This block closes the main stage of a 315 bar relief valve and carries its pilot stage and solenoid. Datum: joint face z = 0, main axis x = y = 0.

- Body: M8 screws at x -13.5, y ±22 and x 38.5, y ±16; 4.2 mm oil feed at x 22.2.
- Sleeve: 26 mm, 2.9 mm proud; centre it. Stop the poppet at z 3; seat a 12.5 mm spring at z 5.
- Pilot cartridge along x at z 53.5, entering from -x: lands 12 mm (x -11 to 0) and 10 mm (0 to 11), M8x1 stem, lock nut at x 35.5, 1 mm outward travel. Feed it at x 0.
- Two M5 orifices: feed to pilot, pilot to chamber.
- Solenoid at x -48.5: 46 mm square, spigot 16 x 5, M5 screws on a 36.5 mm square.
- G1/4 drain. Top nameplate 54 x 22 mm.
- 315 bar; 210 bar in the drain room.
- 3,000 a year.

Two pressure rooms, a drain and three bolted or screwed neighbours meet in one block, so I cast it in GJL-300 and drill every oil way straight. The sand mould parts on the centre plane, with 1.5° draft and 2 to 3 mm of stock on the joint faces.

The pilot bores step down from the solenoid side, 16, 12 and 10 mm, then M8x1, so one setting keeps them in line. Coned mouths on the 12 and 10 mm bores let the O-rings enter. The 10 mm bore ends at x 12, which gives the 1 mm of travel.

The wall is 28 mm wide there. Round the 12 mm bore the hoop stress is 31.5 x (14² + 6²)/(14² - 6²) = 46 MPa, before the rise at crossing drillings.

A 26.1 mm recess, 3 mm deep, centres the sleeve and stops the poppet. The drain drops at x -26 to a G1/4 port below the flange. Its open lower end takes a taper plug, sunk 1.5 mm to stay off the joint.

The part in FreeCAD (millimetres):

```python
"""Pilot housing. Heights here count from the valve's mounting face: the joint face, z = 0 in the brief, lies at z = 56."""

import FreeCAD as App
import Part
from FreeCAD import Vector
from math import radians, sin, tan

STOCK = 2.5
DRAFT = 1.5
CAST_R = 3
BLEND_R = 2
DRILL_POINT = 140
EDGE = 0.5
FINE = 1
CORD = 2
GLAND_DEPTH = 1.5
LEAD_IN = 60
FLARE = 0.8
FLARE_L = FLARE / tan(radians(LEAD_IN / 2))
RING_HOLD = 0.98
PORT_X = 22.2
VENT_SEAL = 6
BODY_H = 56
FOOT_Y = 39
SCREW_CLEAR = 9
SCREWS = [(x, side * y) for x, y in ((-13.5, 22), (38.5, 16)) for side in (-1, 1)]
WAY_D = 4.2
CROSS_Z = 72
CROSS_FACE = 44
CROSS_SEAT_D = 13.8
PAST = 2
PLUG_D = 10
PLUG_THREAD = 9.5
SINK_D = 11
SINK = 1.5
JET_X = 16
JET_D = 5
JET_THREAD = 8.8
DRAIN_X, DRAIN_D = -26, 5
REGISTER_D = 26.1
REGISTER_H = 3
POCKET_D, POCKET_DEPTH, CHAMBER_SEAL = 13, 5, 28
HOUSING_Y, HOUSING_TOP, HOUSING_END, SHOULDER_Z, AXIS_Z = 14, 141, 35.5, 133.5, 109.5
FLANGE_X, FLANGE_T, FLANGE_H, CASE_W = -48.5, 9.5, 47.6, 46
SLAB_PLAN = [(-36, 0), (-35.5, HOUSING_Y, 3.5), (28.7, HOUSING_Y, 3.5), (29.2, 0)]
SHOULDER_PLAN = [(20, 0), (20, HOUSING_Y), (30, HOUSING_Y, 4), (HOUSING_END + STOCK, 5.5, 2.5), (HOUSING_END + STOCK + 0.2, 0)]
FLANGE_PLAN = [(FLANGE_X - 2 * STOCK, 0), (FLANGE_X - 2 * STOCK, CASE_W / 2), (FLANGE_X + FLANGE_T, CASE_W / 2, 2.5), (-34.7, HOUSING_Y, 3), (-26, HOUSING_Y, 3), (-26, 0)]
BOSS_PLAN = [(-39, 0), (-38.5, HOUSING_Y, 3), (-24, HOUSING_Y), (-21.8, 10), (-20, 28.7, 6.7), (-7, 28.7, 6.7), (-5.5, 10),
             (26, 10), (33.5, 22.7, 6.7), (45.2, 22.7, 6.7), (45.8, 0)]
WEB_PLAN = [(-46.8, 0), (-46.5, 10.5, 2), (-30, 10.5, 2), (-30, 0)]  # ties the drain boss to the flange
BULGE = [(21.5, BODY_H - 2 * STOCK), (20, 68), (12, 94)]  # wall round the spring chamber: radius, height
BOSS_TOP, FACING_Z, SCREW_SEAT_Z, SCREW_SEAT_D = 87.5, 88, 86, 14
Y_FACE, Y_Z, Y_BOSS_D, Y_SEAT_D = -47, 73, 22, 25
Y_D = 13.16
Y_CORE = 11.8
Y_THREAD = 14
Y_DEPTH = 24
PLATE_X = -3
RIVET_PITCH = 47.5
RIVET_D = 2
RIVET_L = 5
RIVETS = [(PLATE_X + side * RIVET_PITCH / 2, 0) for side in (-1, 1)]
SPIGOT_D = 16
SPIGOT_SEAL = 18
DRAIN_END = -13
PILOT_D = 12
PILOT_STEP = 2.5
TAIL_D = 10
LAND_X = 11
SEAT_OUT = 1
PILOT_END = LAND_X + SEAT_OUT
PILOT_BORES = [(SPIGOT_D, DRAIN_END), (PILOT_D, PILOT_STEP), (TAIL_D, PILOT_END)]
PILOT_MOUTHS = [(PILOT_D, DRAIN_END), (TAIL_D, PILOT_STEP)]
STEM_D = 8
TIE_PITCH = 36.5
TIE_D = 5


def recess_d(seal):
    return round((seal + 2 * CORD) * RING_HOLD, 1)


UP, DOWN = Vector(0, 0, 1), Vector(0, 0, -1)
RIGHT, LEFT = Vector(1, 0, 0), Vector(-1, 0, 0)


def rounded(corners, z):
    """A level face through corners (u, v) or (u, v, radius)."""
    points = [Vector(corner[0], corner[1], z) for corner in corners]
    ends, arcs = [], []
    for i, point in enumerate(points):
        if len(corners[i]) == 2:
            ends.append((point, point))
            arcs.append(None)
            continue
        radius = corners[i][2]
        back = (points[i - 1] - point).normalize()
        ahead = (points[(i + 1) % len(points)] - point).normalize()
        half_angle = back.getAngle(ahead) / 2
        reach = radius / tan(half_angle)
        start, end = point + back * reach, point + ahead * reach
        middle = point + (back + ahead).normalize() * (radius / sin(half_angle) - radius)
        ends.append((start, end))
        arcs.append(Part.Arc(start, middle, end).toShape())
    edges = []
    for i, arc in enumerate(arcs):
        if arc:
            edges.append(arc)
        edges.append(Part.LineSegment(ends[i][1], ends[(i + 1) % len(ends)][0]).toShape())
    return Part.Face(Part.Wire(edges))


def bore(d, depth, at, way):
    return Part.makeCylinder(d / 2, depth, at, way)


def drill(d, depth, at, way):
    """A hole that ends in the drill's point."""
    point = d / 2 / tan(radians(DRILL_POINT / 2))
    return bore(d, depth, at, way).fuse(Part.makeCone(d / 2, 0, point, at + way * depth, way))


def lead_in(d, at, way):
    """Cones the mouth of a bore for its O-ring."""
    return Part.makeCone(d / 2 + FLARE, d / 2, FLARE_L, at, way)


def jet_drilling(face, z):
    """A plugged cross drilling with a seat for an orifice, in to the main axis."""
    at = Vector(face, 0, z)
    return [
        bore(PLUG_D, PLUG_THREAD, at, LEFT),
        bore(PLUG_D - FINE, face - JET_X, at, LEFT),
        bore(JET_D, face - JET_X + JET_THREAD, at, LEFT),
        drill(WAY_D, face + PAST, at, LEFT),
    ]


def new_edges(shape, *parts):
    """The edges of a union that lie on no edge of its parts."""
    old = Part.Compound([e for part in parts for e in part.Edges if not e.Degenerated])
    found = []
    for e in shape.Edges:
        if e.Degenerated:
            continue
        point = e.valueAt(0.6 * e.FirstParameter + 0.4 * e.LastParameter)
        if Part.Vertex(point).distToShape(old)[0] > 0.001:
            found.append(e)
    return found


def lump(plan, z0, z1, radius):
    """Half of one of the housing's masses, drafted above and below, its edges rounded."""
    slope = FOOT_Y * tan(radians(DRAFT))
    side = [(0, z0), (FOOT_Y, z0 + slope), (FOOT_Y, z1 - slope), (0, z1), (0, z0)]
    drafted = Part.Face(Part.makePolygon([Vector(-80, y, z) for y, z in side])).extrude(Vector(160, 0, 0))
    half = rounded(plan, z0 - 1).extrude(Vector(0, 0, z1 - z0 + 2)).common(drafted)
    ends = sorted(half.Faces, key=lambda f: f.CenterOfMass.z)
    half = half.makeFillet(radius, [e for e in ends[0].Edges + ends[-1].Edges
                                    if e.CenterOfMass.y > 0.1 and e.CenterOfMass.x > plan[0][0] + 0.01])
    return half.cut(Part.makeBox(200, 100, BULGE[0][1], Vector(-100, -10, 0)))


def housing_casting():
    """The block before machining. Its joint faces are drawn 5 mm long and without draft; the pattern has 2 to 3 mm there, drafted."""
    low = BODY_H - 4 * STOCK
    casting = lump(SLAB_PLAN, low, HOUSING_TOP + EDGE, CAST_R)

    foot, middle, top = [Vector(r, 0, z) for r, z in BULGE]
    outline = [Part.Arc(foot, middle, top).toShape()]
    outline += Part.makePolygon([top, Vector(0, 0, top.z), Vector(0, 0, foot.z), foot]).Edges
    bulge = Part.Face(Part.Wire(outline)).revolve(Vector(0, 0, 0), UP, 180)
    casting = casting.fuse(bulge).removeSplitter()
    casting = casting.makeFillet(10, [e for e in casting.Edges
                                      if abs(e.CenterOfMass.y - HOUSING_Y) < 0.01 and e.CenterOfMass.z < AXIS_Z
                                      and isinstance(e.Curve, Part.BSplineCurve)])

    casting = casting.fuse(lump(SHOULDER_PLAN, low, SHOULDER_Z, BLEND_R)).removeSplitter()

    boss = lump(BOSS_PLAN, low, BOSS_TOP, 1)
    joined = casting.fuse(boss).removeSplitter()
    casting = joined.makeFillet(BLEND_R, [e for e in new_edges(joined, casting, boss)
                                          if e.CenterOfMass.x > BOSS_PLAN[3][0] and e.CenterOfMass.y > 1
                                          and e.CenterOfMass.z > BODY_H])

    web = lump(WEB_PLAN, AXIS_Z, AXIS_Z + FLANGE_H / 2, 1)  # carries the blend from the flange's top into the wall
    joined = casting.fuse(web).removeSplitter()
    casting = joined.makeFillet(BLEND_R, [e for e in new_edges(joined, casting, web) if e.CenterOfMass.y > 1])

    casting = casting.fuse(lump(FLANGE_PLAN, AXIS_Z - FLANGE_H / 2, AXIS_Z + FLANGE_H / 2, BLEND_R)).removeSplitter()
    casting = casting.fuse(lump(WEB_PLAN, Y_Z, AXIS_Z, 1)).removeSplitter()
    casting = casting.fuse(casting.mirror(Vector(0, 0, 0), Vector(0, 1, 0))).removeSplitter()

    left = FLANGE_X - 2 * STOCK
    drain_boss = Part.makeCylinder(Y_BOSS_D / 2, DRAIN_X - left, Vector(left, 0, Y_Z), RIGHT)
    return casting.fuse(drain_boss).removeSplitter()


housing = housing_casting()
housing = housing.common(Part.makeBox(120, 100, HOUSING_TOP - BODY_H, Vector(FLANGE_X, -50, BODY_H)))

cuts = [Part.makeBox(20, 100, 60, Vector(HOUSING_END, -50, FACING_Z))]
for x, y in SCREWS:
    cuts.append(bore(SCREW_CLEAR, 60, Vector(x, y, BODY_H - 10), UP))
    cuts.append(bore(SCREW_SEAT_D, 60, Vector(x, y, SCREW_SEAT_Z), UP))
for x, y in RIVETS:
    cuts.append(drill(RIVET_D, RIVET_L + 1, Vector(x, y, HOUSING_TOP), DOWN))

chamber = Vector(0, 0, BODY_H)
cuts += [
    bore(recess_d(CHAMBER_SEAL), GLAND_DEPTH, chamber, UP),
    bore(REGISTER_D, REGISTER_H, chamber, UP),  # its floor keeps the sleeve in and stops the poppet
    bore(POCKET_D, POCKET_DEPTH, chamber, UP),
    bore(JET_D, POCKET_DEPTH + JET_THREAD, chamber, UP),
    drill(WAY_D, AXIS_Z - BODY_H - PAST, chamber, UP),
]
port = Vector(PORT_X, 0, BODY_H)
cuts += [
    bore(recess_d(VENT_SEAL), GLAND_DEPTH, port, UP),
    drill(WAY_D, CROSS_Z - BODY_H, port, UP),
]
drain = Vector(DRAIN_X, 0, BODY_H)
cuts += [
    bore(SINK_D, SINK, drain, UP),  # keeps the taper plug off the joint face
    bore(PLUG_D, SINK + PLUG_THREAD, drain, UP),
    drill(PLUG_D - FINE, Y_Z - BODY_H, drain, UP),
    drill(DRAIN_D, AXIS_Z - BODY_H - PAST, drain, UP),
]

cuts += jet_drilling(CROSS_FACE, CROSS_Z)
cuts.append(bore(CROSS_SEAT_D, 5, Vector(CROSS_FACE, 0, CROSS_Z), RIGHT))

pilot = Vector(FLANGE_X, 0, AXIS_Z)
cuts.append(bore(recess_d(SPIGOT_SEAL), GLAND_DEPTH, pilot, RIGHT))
for d, end in PILOT_BORES:
    cuts.append(bore(d, end - FLANGE_X, pilot, RIGHT))
cuts.append(bore(STEM_D, 120, pilot, RIGHT))
for y in (-TIE_PITCH / 2, TIE_PITCH / 2):
    for z in (-TIE_PITCH / 2, TIE_PITCH / 2):
        cuts.append(bore(TIE_D, 2 * FLANGE_T, pilot + Vector(0, y, z), RIGHT))
for d, x in PILOT_MOUTHS:
    cuts.append(lead_in(d, Vector(x, 0, AXIS_Z), RIGHT))

y_port = Vector(Y_FACE, 0, Y_Z)
cuts += [
    bore(Y_SEAT_D, 5, y_port, LEFT),
    bore(Y_D, Y_THREAD, y_port, RIGHT),
    drill(Y_CORE, Y_DEPTH, y_port, RIGHT),
]

for tool in cuts:
    housing = housing.cut(tool)

result = housing.removeSplitter()
Part.show(result)
```
